Wanted: the last gear of a robot's wrist, which turns the tool flange and leaves a 50 mm hole through its middle. It meshes with a 16-tooth pinion of module 1, shifted by +0.3, at a centre distance of 48. From the gear's rear end, a lip seal of 55 bore runs at 1 to 6, the pinion's teeth cover 11 to 23.3, and at 24 stands the inner ring of a bearing with a 70 bore, which the gear must clamp. The flange lies inside that ring from 24.2 on, with a bore of 56, 4.5 deep and chamfered 0.5 at its mouth, and eight M3 threads on a 62 circle. Torque at the flange is 40 N m in steady work and 60 at peak, at up to 103 rpm, in grease. We make 1,500 arms a year.

A centre distance of 48 with 16 teeth leaves 80 for the gear, shifted by −0.3 to suit the pinion. The face is 12 wide.

At 40 N m the teeth carry 40 / 0.04 = 1,000 N. On even contact the flanks see 190 × 2.5 × √(1,000 / (12 × 16) × 6/5) = 1,190 MPa, and about 1,450 at peak. That calls for hard flanks on a tough core, so the steel is 16MnCr5, turned, hobbed and then case-hardened.

Seal track, teeth and pilot are one piece, so they share an axis. The rear hub is 55 across for the seal, with a wall of 2.5. A 76 shoulder presses on the bearing ring, and a pilot of 55.98 centres the gear in the flange. Hardening distorts thin hubs, so track and pilot are ground afterwards, and blends of 0.5 at their roots guard against quench cracks.

Eight M3 at about 3.5 kN hold by friction: 8 × 3.5 × 0.15 × 36 = 150 N m.

The part in CadQuery (millimetres):

```python
"""Flange gear."""

import math
import cadquery as cq

PASSAGE = 50  # clear through the gear's middle
FIT = 0.02
GEAR_WIDTH = 12
SPUR_MODULE, SPUR_TEETH, SPUR_SHIFT = 1, 80, -0.3
SPUR_BACKLASH = 0.02
GEAR_BLEND = 0.5  # where the flange gear's thin hubs meet its disc, against cracks in the quench
CLEARANCE = {3: 3.4, 4: 4.5, 5: 5.5, 6: 6.6, 8: 9, 10: 11}


def polar(radius, angle):
    return radius * math.cos(math.radians(angle)), radius * math.sin(math.radians(angle))


def chamfered(profile):
    """The corners of a profile; a third number chamfers that corner."""
    result = []
    for before, corner, after in zip(profile[-1:] + profile, profile, profile[1:] + profile[:1]):
        here = cq.Vector(*corner[:2])
        ends = [here + (cq.Vector(*other[:2]) - here).normalized() * corner[2] for other in (before, after)] if len(corner) == 3 else [here]
        result += [(end.x, end.y) for end in ends]
    return result


GEAR_SEAL = (55, 63, 5)
FLANGE_GEAR_CIRCLE = 62
FLANGE_GEAR_TEETH = (11, 11 + GEAR_WIDTH)
WHEEL_R = SPUR_MODULE * (SPUR_TEETH / 2 + 1 + SPUR_SHIFT)
FLANGE_GEAR = [(PASSAGE / 2, 0, 0.5), (GEAR_SEAL[0] / 2, 0, 0.8), (GEAR_SEAL[0] / 2, FLANGE_GEAR_TEETH[0], GEAR_BLEND), (WHEEL_R, FLANGE_GEAR_TEETH[0]), (WHEEL_R, FLANGE_GEAR_TEETH[1]), (38, FLANGE_GEAR_TEETH[1]), (38, 24),
               (28 - FIT / 2, 24, GEAR_BLEND), (28 - FIT / 2, 28, 0.5), (PASSAGE / 2, 28, 0.5)]


def tooth_half(module, teeth, radius, backlash, shift=0):
    """Half the angle of an involute tooth at a radius, in radians."""
    def involute(r):
        angle = math.acos(min(1, module * teeth / 2 * math.cos(math.radians(20)) / r))
        return math.tan(angle) - angle
    return (module * (math.pi / 2 + 2 * shift * math.tan(math.radians(20))) - backlash) / (module * teeth) + involute(module * teeth / 2) - involute(radius)


def tooth_gaps(teeth, shift, low, high):
    """The gaps between spur teeth, to cut from a blank; a tooth stands on x."""
    radii = [SPUR_MODULE * (teeth / 2 + shift + height) for height in (-1.25, -0.8, -0.55, -0.2, 0.2, 0.7, 1.25)]
    flank = [polar(r, 180 / teeth - math.degrees(tooth_half(SPUR_MODULE, teeth, r, SPUR_BACKLASH, shift))) for r in radii]
    other = [(x, -y) for x, y in reversed(flank)]
    gap = (
        cq.Workplane("XY", origin=(0, 0, low))
        .spline(flank)
        .lineTo(*other[0])
        .spline(other[1:], includeCurrent=True)
        .close()
        .extrude(high - low)
        .val()
    )
    return cq.Workplane("XY").polarArray(0, 180 / teeth, 360, teeth).eachpoint(lambda place: gap.moved(place))


gear = (
    cq.Workplane("XZ")
    .polyline(chamfered(FLANGE_GEAR))
    .close()
    .revolve(360, (0, 0, 0), (0, 1, 0))
    .cut(tooth_gaps(SPUR_TEETH, SPUR_SHIFT, *FLANGE_GEAR_TEETH))
)

result = (
    gear.copyWorkplane(cq.Workplane("XY", origin=(0, 0, 24)))
    .polarArray(FLANGE_GEAR_CIRCLE / 2, -180 / SPUR_TEETH, 360, 8)
    .hole(CLEARANCE[3])
)
```
